This cover closes the gearbox of a steering servo and carries it in the car. Datum: centre of the seam below, z up.

- It shuts on a case of 40.8 × 20.2 mm, corners R1.8. In the case lies the gear deck, whose lip, 39 × 18.4 mm outside, stands up to z 0.6, but is cut down to the seam in the corners, beyond x ±15.6 and y ±5.3. Its two 1.5 mm dowels at x −6.3, y ±7.9 reach z 2.5. Four 2 mm screws at x ±17.9, y ±7.6 reach z 6.4.
- Output, x −11.4: a bearing 6 × 10 × 2.5 from z 8.9, with an O-ring 6 × 0.8 above it. The wheel is 15.5 across, up to z 5.6. On it a lug 1.5 wide, out to radius 7.6 and up to z 8.5, must stop 110° either side of −x.
- Pin bushes, 5 mm at x 0.1 and 3.5 mm at x 9.9, end at z 10.9. A 16 mm wheel turns at x 0.1, z 6.1 to 8.5; the bush there reaches down to z 7.5, into a pocket 12 mm across in the wheel's top.
- Seat centres within 0.02 mm; our moulds hold 0.05.
- Car: screws on 49 × 10, in pads for 4.5 mm holes.

Loads, doubled in a crash: 209 N across the bearing, 1.47 N·m at the stops. Outdoors; 20,000 yearly.

Posts, stops, ears and seats in one light piece call for a moulding, and PA6-GF30 is stiff enough to hold the bearing. The mould cannot place the seats to 0.02 mm, so each gets stock and all are milled in one set-up, the dowel holes included.

The bearing is pressed into a 9.97 mm seat, against a shoulder that touches only its outer ring. Above it, a gland of 7.34 mm squeezes the O-ring by 16 %. Ribs tie the bosses of bearing and bushes to the walls, which are about 1 mm thick.

Two blocks, 2.4 mm thick, start 5.3 mm from the output axis and meet the lug. It presses at about 6.45 mm radius, so a stall gives 1.47 / 0.00645 = 228 N and a crash 456 N, and the side walls back the blocks. Lug and block share 5 mm² of face, so a crash presses with 91 MPa. Damp PA6-GF30 bears about 110 MPa: the margin is thin, and the first mouldings must be tried at 2.94 N·m, and damp, as dry ones bear far more.

The corner posts have 1.75 mm pilots, 8.3 deep, in which the screws form their own thread. The ears are 2.5 mm thick, and each hole is open to the tip by a 3 mm slot, so that a pad slides in.

The part in CadQuery (millimetres):

```python
"""Top cover."""

import math
import cadquery as cq

LENGTH, WIDTH, HEIGHT, CORNER_R = 40.8, 20.2, 29, 1.8
SEAM_Z = 16.9
SCREW_X, SCREW_Y, SCREW_HOLE = 17.9, 7.6, 2.2  # four case screws
SCREW_PLACES = [(sx * SCREW_X, sy * SCREW_Y) for sx in (-1, 1) for sy in (-1, 1)]
DRAFT = 0.5
LEAD_IN = 0.3
INNER_R = 0.3  # inside corners of the mouldings
SLIP = 0.05  # a side, where one part centres in the next
SECOND_PINION_TEETH, THIRD_WHEEL_TEETH, THIRD_WHEEL_MODULE, THIRD_WHEEL_TIP_D = 10, 39, 0.4, 16
THIRD_PINION_TEETH, OUTPUT_WHEEL_TEETH, OUTPUT_WHEEL_MODULE = 16, 30, 0.5
OUTPUT_X = -LENGTH / 2 + 9
MIDDLE_X = OUTPUT_X + OUTPUT_WHEEL_MODULE * (OUTPUT_WHEEL_TEETH + THIRD_PINION_TEETH) / 2
MOTOR_X = MIDDLE_X + THIRD_WHEEL_MODULE * (THIRD_WHEEL_TEETH + SECOND_PINION_TEETH) / 2
WHEEL_GAP = 0.3  # round a wheel's tips
STOREY_GAP, END_PLAY = 0.5, 0.2
GEAR1_Z, WHEEL1_T = -0.5, 0.9
GEAR2_Z = GEAR1_Z + WHEEL1_T + STOREY_GAP
WHEEL2_T = 1.1
GEAR3_Z, OUTPUT_WHEEL_T = GEAR2_Z + WHEEL2_T + STOREY_GAP, 3.1
PINION3_H = OUTPUT_WHEEL_T + STOREY_GAP
WHEEL3_Z = GEAR3_Z + PINION3_H
WHEEL3_T = 2.4
WHEEL3_WEB = 0.9
HUB_H = 0.3
GEAR2_TOP, GEAR3_TOP = WHEEL3_Z + WHEEL3_T + 0.1, WHEEL3_Z + WHEEL3_WEB + HUB_H
LUG_W = 1.5
STOP_ANGLE = 110
BUSH_FLOOR = 10.9
PIN_BUSH_D, PIN_BUSH_H = 5, BUSH_FLOOR - GEAR3_TOP - END_PLAY
TOWER_BUSH_D, TOWER_BUSH_H = 3.5, BUSH_FLOOR - GEAR2_TOP - END_PLAY
BUSH_COLLAR_H = 0.2
DOWEL_D, DOWEL_L, DOWEL_Z, DOWEL_PLAY, DOWEL_BOSS_D = 1.5, 4, -1.5, 0.02, 2.6
DOWEL_PLACES = [(-6.3, side * 7.9) for side in (-1, 1)]
UPPER_BEARING_D, UPPER_BEARING_W = 10, 2.5
UPPER_BEARING_Z = 8.9
BEARING_PRESS = 0.03
SHOULDER_W, SHOULDER_RELIEF = 0.8, 0.15  # the cover's shoulder touches the outer ring only
GLAND_D = 7.34
GLAND_H = 0.95
GLAND_Z = UPPER_BEARING_Z + UPPER_BEARING_W
EAR_Z, EAR_T, EAR_SPAN, EAR_R, EAR_INSET = 2.8, 2.5, 54.4, 2, 0.05
EAR_HOLE_D, EAR_PITCH_X, EAR_PITCH_Y, EAR_SLOT = 4.5, 49, 10, 3  # standard servo pattern, for rubber pads
LEDGE_Z, CHEEK_Z, ROOF_Z = 9.3, 10.7, HEIGHT - SEAM_Z
CHEEK_X = (-18.4, -17.5, 0, 2.8)  # foot and top of its two ramps
ROOF_FOOT, ROOF_TOP = (-19.4, 19.4, 8.95), (-17.7, 15.3, 8.8)  # from x, to x, half width
ROOF_R, BLEND_R, COVE_R = 0.5, 0.25, 0.4
BOSS_D, BOSS_RIM_H, BOSS_H, BOSS_DOME_R, SHAFT_HOLE = 11.2, 0.4, 0.95, 12, 6.3
NOTCHES, NOTCH_D, NOTCH_R = 6, 1.9, 5.6
LABEL_X, LABEL_L, LABEL_W, LABEL_R, LABEL_DEPTH = 5, 18.2, 14.8, 1, 0.3
WALL = 1
ROOM_FOOT, ROOM_TOP = (-18.7, 18.9, 7.85), (-17.1, 15.2, 7.75)  # inside of the roof
CEILING_Z = ROOF_Z - LABEL_DEPTH - WALL
POST_R, PILOT_D, PILOT_DEPTH = 2, 1.75, LEDGE_Z - WALL  # corner posts, cored for thread-forming screws
RIB_T, RIB_Z, RIB_PITCH = 0.8, 9.1, 2.4
STOP_T, STOP_Z, WHEEL_ROOM_D = 2.4, WHEEL3_Z, THIRD_WHEEL_TIP_D + 2 * WHEEL_GAP
SKIRT_T, SKIRT_H = 0.7, 0.8  # rebate for the deck's lip


def level(z, x=0):
    return cq.Workplane("XY", origin=(x, 0, z))


def edges_within(part, low, high):
    """The edges that lie wholly in a box."""
    return part.edges().filter(
        lambda e: all(
            a - 0.01 < v < b + 0.01
            for t in (0, 0.3, 0.7, 1)
            for a, v, b in zip(low, e.positionAt(t).toTuple(), high)
        )
    )


def edges_at(part, z):
    return edges_within(part, (-LENGTH, -LENGTH, z), (LENGTH, LENGTH, z))


def turned(outline):
    """The solid about Z whose half section runs through these (diameter, z)."""
    return (
        cq.Workplane("XZ")
        .polyline([(d / 2, z) for d, z in outline])
        .close()
        .revolve(360, (0, 0, 0), (0, 1, 0))
    )


def rounded(length, width, radius):
    """A rectangle with round corners."""
    return cq.Sketch().rect(length, width).vertices().fillet(radius)


def hipped(foot, top, low, high):
    """The solid between two level rectangles, symmetric about y = 0."""
    (a0, a1, a_half), (b0, b1, b_half) = foot, top
    return (
        level(low, (a0 + a1) / 2)
        .rect(a1 - a0, 2 * a_half)
        .workplane(offset=high - low)
        .center((b0 + b1 - a0 - a1) / 2, 0)
        .rect(b1 - b0, 2 * b_half)
        .loft(ruled=True)
    )


def seat(d, mouth, floor):
    """A round seat with a lead-in."""
    way = 1 if floor > mouth else -1
    return turned([(0, mouth), (d + LEAD_IN, mouth), (d, mouth + way * LEAD_IN), (d, floor), (0, floor)])


def corner_posts(radius):
    """Blocks in the four corners, rounded about the screws."""
    return (
        cq.Sketch()
        .rarray(LENGTH, WIDTH, 2, 2)
        .rect(LENGTH - 2 * (SCREW_X - radius), WIDTH - 2 * (SCREW_Y - radius))
        .reset()
        .vertices()
        .fillet(radius)
    )


def ears():
    """The plate that carries the four slotted holes, with a cove at the foot of each end wall."""
    top = EAR_Z + EAR_T
    holes = level(EAR_Z).rarray(EAR_PITCH_X, EAR_PITCH_Y, 2, 2).circle(EAR_HOLE_D / 2).extrude(EAR_T)
    slots = level(EAR_Z).rarray(EAR_SPAN, EAR_PITCH_Y, 2, 2).rect(EAR_SPAN - EAR_PITCH_X, EAR_SLOT).extrude(EAR_T)
    plate = (
        level(EAR_Z)
        .placeSketch(rounded(EAR_SPAN, WIDTH - 2 * EAR_INSET, EAR_R))
        .extrude(EAR_T)
        .cut(holes)
        .cut(slots)
        .edges("|Z")
        .filter(lambda e: abs(e.Center().x) > EAR_PITCH_X / 2 and abs(e.Center().y) < (EAR_PITCH_Y + EAR_HOLE_D) / 2)
        .fillet(COVE_R)
    )
    plate = edges_at(plate, top).fillet(BLEND_R)

    wall = (
        level(top)
        .placeSketch(rounded(LENGTH - 2 * EAR_INSET, WIDTH - 2 * EAR_INSET, CORNER_R - EAR_INSET))
        .extrude(2 * ROOF_R)
    )
    cove = level(top).rect(EAR_SPAN, 2 * WIDTH).extrude(-BLEND_R).union(wall)
    cove = edges_within(cove, (-LENGTH / 2, -WIDTH / 2, top), (LENGTH / 2, WIDTH / 2, top)).fillet(ROOF_R)
    cove = cove.intersect(level(top).box(LENGTH + 4 * ROOF_R, WIDTH - 2 * (EAR_INSET + BLEND_R + SLIP), EAR_T))
    return plate.union(cove)


def cover_skin():
    """The top cover's outside, solid."""
    roof = hipped(ROOF_FOOT, ROOF_TOP, LEDGE_Z, ROOF_Z).edges("not <Z").fillet(ROOF_R)
    skin = level(EAR_Z).placeSketch(rounded(LENGTH, WIDTH, CORNER_R)).extrude(ROOF_Z - EAR_Z, taper=DRAFT)
    # ledge, with its raised cheek beside the output
    ramps = list(zip(CHEEK_X, (LEDGE_Z, CHEEK_Z, CHEEK_Z, LEDGE_Z)))
    side = (
        cq.Workplane("XZ")
        .polyline([(-LENGTH, 0), (LENGTH, 0), (LENGTH, LEDGE_Z), *ramps[::-1], (-LENGTH, LEDGE_Z)])
        .close()
        .extrude(WIDTH, both=True)
        .edges("|Y")
        .filter(lambda e: abs(e.Center().x) < LENGTH / 2)
        .fillet(ROOF_R)
    )
    skin = skin.intersect(side)
    ledge = edges_within(skin, (-LENGTH, -WIDTH, LEDGE_Z), (LENGTH, WIDTH, CHEEK_Z))
    skin = ledge.filter(
        lambda e: abs(e.Center().y) > ROOF_FOOT[2] or abs(e.Center().x) > ROOF_FOOT[1]
    ).fillet(BLEND_R)
    skin = skin.union(roof)
    skin = edges_within(
        skin, (ROOF_FOOT[0], -ROOF_FOOT[2], LEDGE_Z), (ROOF_FOOT[1], ROOF_FOOT[2], CHEEK_Z)
    ).fillet(COVE_R)
    skin = skin.union(ears())
    # skirt
    skin = skin.union(level(0).placeSketch(rounded(LENGTH, WIDTH, CORNER_R)).extrude(EAR_Z))
    # domed and notched boss round the spline
    crown, rim = (SHAFT_HOLE / 2 + BLEND_R, BOSS_H), (BOSS_D / 2, BOSS_RIM_H)
    boss = (
        cq.Workplane("XZ", origin=(OUTPUT_X, 0, ROOF_Z))
        .moveTo(*crown)
        .radiusArc(rim, BOSS_DOME_R)
        .lineTo(BOSS_D / 2, 0)
        .lineTo(0, 0)
        .lineTo(0, BOSS_H)
        .close()
        .revolve(360, (0, 0, 0), (0, 1, 0))
    )
    notches = level(ROOF_Z, OUTPUT_X).polarArray(NOTCH_R, 0, 360, NOTCHES).circle(NOTCH_D / 2).extrude(BOSS_H)
    skin = skin.union(boss).cut(notches)
    # recess for the label
    label = level(ROOF_Z, LABEL_X).placeSketch(rounded(LABEL_L, LABEL_W, LABEL_R)).extrude(-LABEL_DEPTH)
    return skin.cut(label)


BOSS_Z = UPPER_BEARING_Z + SLIP
MIDDLE_BOSS_Z, TOWER_BOSS_Z = [BUSH_FLOOR - height + BUSH_COLLAR_H for height in (PIN_BUSH_H, TOWER_BUSH_H)]
COVER_SEATS = {
    "bearing": (OUTPUT_X, 0, UPPER_BEARING_D - BEARING_PRESS, BOSS_Z, GLAND_Z),
    "O-ring": (OUTPUT_X, 0, GLAND_D, GLAND_Z, GLAND_Z + GLAND_H),
    "middle bush": (MIDDLE_X, 0, PIN_BUSH_D, MIDDLE_BOSS_Z, BUSH_FLOOR),
    "tower bush": (MOTOR_X, 0, TOWER_BUSH_D, TOWER_BOSS_Z, BUSH_FLOOR),
    **{f"dowel {k}": (x, y, DOWEL_D + DOWEL_PLAY, SKIRT_H, DOWEL_Z + DOWEL_L + 2 * LEAD_IN) for k, (x, y) in enumerate(DOWEL_PLACES, 1)}}


def cover_room():
    """The gearbox inside the top cover."""
    half_l, half_w = LENGTH / 2 - WALL, WIDTH / 2 - WALL
    room = (
        level(0)
        .rect(2 * half_l, 2 * half_w)
        .extrude(LEDGE_Z - WALL, taper=DRAFT)
        .union(hipped(ROOM_FOOT, ROOM_TOP, LEDGE_Z - WALL, CEILING_Z))
    )
    shelf = room.faces("|Z").faces(">Z[1]").val()
    room = room.newObject(edges_at(room, CEILING_Z).vals() + shelf.outerWire().Edges()).fillet(INNER_R)
    # bosses for the dowels, along the side walls
    room = room.cut(
        level(SKIRT_H)
        .pushPoints([(x, y + math.copysign(WALL, y)) for x, y in DOWEL_PLACES])
        .slot2D(2 * WALL + DOWEL_BOSS_D, DOWEL_BOSS_D, 90)
        .extrude(ROOF_Z, taper=-DRAFT)
    )
    # two stops that the lug meets, backed by these bosses and the side walls
    for side in (1, -1):
        room = room.cut(
            level(STOP_Z, OUTPUT_X)
            .transformed(rotate=(0, 0, side * (180 - STOP_ANGLE)))
            .center(UPPER_BEARING_D / 2 + LEAD_IN, -side * (LUG_W + STOP_T + SLIP) / 2)
            .box(WIDTH / 3, STOP_T, ROOF_Z - STOP_Z, centered=(False, True, False))
        )
    # room for the third wheel and the deck's lip; corner posts
    room = (
        room.union(level(0, MIDDLE_X).circle(WHEEL_ROOM_D / 2).extrude(RIB_Z))
        .union(level(0).rect(LENGTH - 2 * SKIRT_T, WIDTH - 2 * SKIRT_T).extrude(SKIRT_H))
        .cut(level(0).placeSketch(corner_posts(POST_R)).extrude(ROOF_Z, taper=-DRAFT))
    )
    # bosses for the bearing and the two bushes, and the ribs that tie them to the walls
    room = room.cut(
        level(BOSS_Z, OUTPUT_X)
        .circle(UPPER_BEARING_D / 2 + WALL)
        .extrude(ROOF_Z - BOSS_Z)
        .union(
            level(BOSS_Z, OUTPUT_X - LENGTH / 4)
            .rect(LENGTH / 2, UPPER_BEARING_D - 2 * WALL)
            .extrude(ROOF_Z - BOSS_Z)
        )
    )
    for x, seat_d, z in ((MIDDLE_X, PIN_BUSH_D, MIDDLE_BOSS_Z), (MOTOR_X, TOWER_BUSH_D, TOWER_BOSS_Z)):
        room = room.cut(level(z, x).circle(seat_d / 2 + WALL).extrude(ROOF_Z - z))
    ribs = (
        level(RIB_Z)
        .rect(2 * MOTOR_X, RIB_T)
        .extrude(ROOF_Z - RIB_Z)
        .pushPoints([(MIDDLE_X + k * RIB_PITCH, 0) for k in (-1, 0, 1)] + [(MOTOR_X, 0)])
        .rect(RIB_T, WIDTH)
        .extrude(ROOF_Z - RIB_Z)
    )
    return room.cut(ribs)


piece = cover_skin().cut(cover_room())
for x, y, *sizes in COVER_SEATS.values():
    piece = piece.cut(seat(*sizes).translate((x, y, 0)))
piece = piece.cut(
    level(BOSS_Z, OUTPUT_X).circle(UPPER_BEARING_D / 2 - SHOULDER_W).extrude(GLAND_Z + SHOULDER_RELIEF - BOSS_Z)
)
piece = piece.cut(level(BOSS_Z, OUTPUT_X).circle(SHAFT_HOLE / 2).extrude(ROOF_Z + BOSS_H - BOSS_Z))
lean = 2 * PILOT_DEPTH * math.tan(math.radians(DRAFT))
pilot = turned([(0, 0), (SCREW_HOLE, 0), (PILOT_D, LEAD_IN), (PILOT_D - lean, PILOT_DEPTH), (0, PILOT_DEPTH)])
for x, y in SCREW_PLACES:
    piece = piece.cut(pilot.translate((x, y, 0)))
# the dowels' bosses are cored as deep as the posts
core = turned([(0, 0), (DOWEL_D - LEAD_IN, 0), (DOWEL_D - LEAD_IN - lean, PILOT_DEPTH), (0, PILOT_DEPTH)])
for x, y in DOWEL_PLACES:
    piece = piece.cut(core.translate((x, y, 0)))

result = piece
```
